- Holds the motor of a drone's spinning-disc spray head, cools it, and leads liquid past it to the disc. 800 a year.
- Datum: the motor's axis; underside of the housing.
- Motor: 40 mm across, 49.5 long behind a downward 17.8 mm pilot 2.5 mm long; two M3 screws from below, 12.5 mm either side of the axis. It sheds 75 W.
- Feed cup, screwed on below: 82 mm across, three 2.9 mm screws from above on a 36 mm radius. It collects liquid arriving up to 38 mm from the axis.
- Disc: 84 mm across, beneath; the housing mustn't overhang it.
- Hose fitting: M10, 8 mm of thread, 19 mm across, pointing up beside the motor.
- Lid: 80 mm up, three M3 screws on a 25 mm radius.
- 6 litres a minute of pesticide or fertiliser; rotor downwash.

Getting rid of 75 W decides the material. A plastic cup would insulate the motor, so this is 6061-T6, bored to 40.1 mm with only a film of heat paste between. The liquid runs through the same metal: at 0.1 kg/s it takes up all 75 W for a rise of 0.2 °C. Downwash cools the outside.

The cup is bored from bar and its outside milled. The wall round the motor is about 3 mm, and three slim ribs carry the lid's screws. A fourth, 14 mm wide, holds the 8.5 mm feed bore 33.5 mm from the axis. It ends 56 mm up, where the M10 thread takes the hose fitting.

The bottom flange is 2.5 mm thick, matching the pilot, and 82 mm across, just inside the disc so droplets leave freely. Anodising protects it from fertiliser.

The model, in FreeCAD:

```python
"""Atomizer housing. A metal cup, standing on its flange (z = 0). The motor lies in its bore on heat paste; the downwash and the liquid in the feed rib carry off the motor's 75 W."""

import math
import FreeCAD as App
import Part
from FreeCAD import Vector

UP = Vector(0, 0, 1)
SIDES = (1, -1)


def polar(radius, angle, z=0):
    return Vector(radius * math.cos(math.radians(angle)), radius * math.sin(math.radians(angle)), z)


def circle_of(count, radius, z, start=0):
    return [polar(radius, start + 360 * k / count, z) for k in range(count)]


SPRAY_WALL = 2.5
SPRAY_R = 23
SPRAY_H = 80
SPRAY_SCREW_R = 25
SHROUD_R = 41
SPRAY_MOTOR_D, SPRAY_MOTOR_TOP, SPRAY_PILOT, SPRAY_BLEND = 40, 52, 18, 10.5
FEED_AT = 33.5
FEED_RIB_D = 14
FEED_BORE = 8.5
FEED_TOP = 56
LID_RIB_R = 4


def turn(profile):
    """Revolves (radius, z) corners about z."""
    points = [Vector(r, 0, z) for r, z in profile]
    return Part.Face(Part.makePolygon(points + points[:1])).revolve(Vector(0, 0, 0), UP, 360)


LID_SCREWS = circle_of(3, SPRAY_SCREW_R, SPRAY_H, 60)
SPRAY_MOTOR_SCREWS = [Vector(0, s * 12.5, 0) for s in SIDES]
CUP_SCREWS = circle_of(3, SHROUD_R - 5, 0, 30)
SPRAY_BORE = [(0, -1), (SPRAY_PILOT / 2, -1), (SPRAY_PILOT / 2, SPRAY_WALL), (SPRAY_MOTOR_D / 2 + 0.05, SPRAY_WALL),
              (SPRAY_MOTOR_D / 2 + 0.05, SPRAY_MOTOR_TOP), (20.5, SPRAY_MOTOR_TOP + 2), (20.5, SPRAY_H + 1), (0, SPRAY_H + 1)]
# M10 thread, 10 deep, over the feed bore
FEED_HOLE = [(0, -1), (FEED_BORE / 2, -1), (FEED_BORE / 2, FEED_TOP - 10), (5, FEED_TOP - 10), (5, FEED_TOP + 1), (0, FEED_TOP + 1)]
# M3 thread, 8 deep, with its pilot and the drill's point under it
LID_HOLE = [(0, -9.75), (1.25, -9), (1.25, -8), (1.5, -8), (1.5, 1), (0, 1)]


def arc(start, middle, end):
    return Part.Arc(start, middle, end).toShape()


def blend(start, end, centre):
    """The hollow arc between the cup and a rib."""
    middle = (start + end) * 0.5 - centre
    return arc(start, centre + middle * (SPRAY_BLEND / middle.Length), end)


def lid_rib(angle):
    """Angle, half width in degrees and edges of the rib for a lid screw."""
    reach = SPRAY_R + SPRAY_BLEND
    gap = LID_RIB_R + SPRAY_BLEND
    half = math.degrees(math.acos((reach**2 + SPRAY_SCREW_R**2 - gap**2) / (2 * reach * SPRAY_SCREW_R)))
    screw = polar(SPRAY_SCREW_R, angle)
    c1, c2 = polar(reach, angle - half), polar(reach, angle + half)
    p1 = screw + (c1 - screw) * (LID_RIB_R / gap)
    p2 = screw + (c2 - screw) * (LID_RIB_R / gap)
    return angle, half, [
        blend(polar(SPRAY_R, angle - half), p1, c1),
        arc(p1, polar(SPRAY_SCREW_R + LID_RIB_R, angle), p2),
        blend(p2, polar(SPRAY_R, angle + half), c2),
    ]


def feed_bore_rib():
    """Angle, half width in degrees and edges of the rib for the feed bore."""
    r = FEED_RIB_D / 2
    reach = SPRAY_R + SPRAY_BLEND
    half = math.degrees(math.asin((r + SPRAY_BLEND) / reach))
    c1, c2 = polar(reach, -half), polar(reach, half)
    p1, p2 = Vector(c1.x, -r, 0), Vector(c2.x, r, 0)
    q1, q2 = Vector(FEED_AT, -r, 0), Vector(FEED_AT, r, 0)
    return 0, half, [
        blend(polar(SPRAY_R, -half), p1, c1),
        Part.LineSegment(p1, q1).toShape(),
        arc(q1, Vector(FEED_AT + r, 0, 0), q2),
        Part.LineSegment(q2, p2).toShape(),
        blend(p2, polar(SPRAY_R, half), c2),
    ]


def housing_outline(feed_rib=False):
    """The cup from above: a rib for each lid screw and, lower down, one for the feed bore."""
    ribs = [lid_rib(angle) for angle in (60, 180, 300)]
    if feed_rib:
        ribs = [feed_bore_rib()] + ribs
    edges = []
    for k, (angle, half, rib) in enumerate(ribs):
        next_angle, next_half, _ = ribs[(k + 1) % len(ribs)]
        if next_angle <= angle:
            next_angle += 360
        start, end = angle + half, next_angle - next_half
        edges += rib
        edges.append(arc(polar(SPRAY_R, start), polar(SPRAY_R, (start + end) / 2), polar(SPRAY_R, end)))
    return Part.Face(Part.Wire(edges))


flange = Part.makeCylinder(SHROUD_R, SPRAY_WALL)
lower = housing_outline(feed_rib=True).extrude(UP * FEED_TOP)
upper = housing_outline().extrude(UP * SPRAY_H)
housing = upper.fuse(lower).fuse(flange).removeSplitter()

housing = housing.cut(turn(SPRAY_BORE))
housing = housing.cut(turn(FEED_HOLE).translated(Vector(FEED_AT, 0, 0)))
for at in LID_SCREWS:
    housing = housing.cut(turn(LID_HOLE).translated(at))
for at in SPRAY_MOTOR_SCREWS + CUP_SCREWS:
    housing = housing.cut(Part.makeCylinder(3.4 / 2, SPRAY_WALL + 2, at - UP))

result = housing
Part.show(result)
```
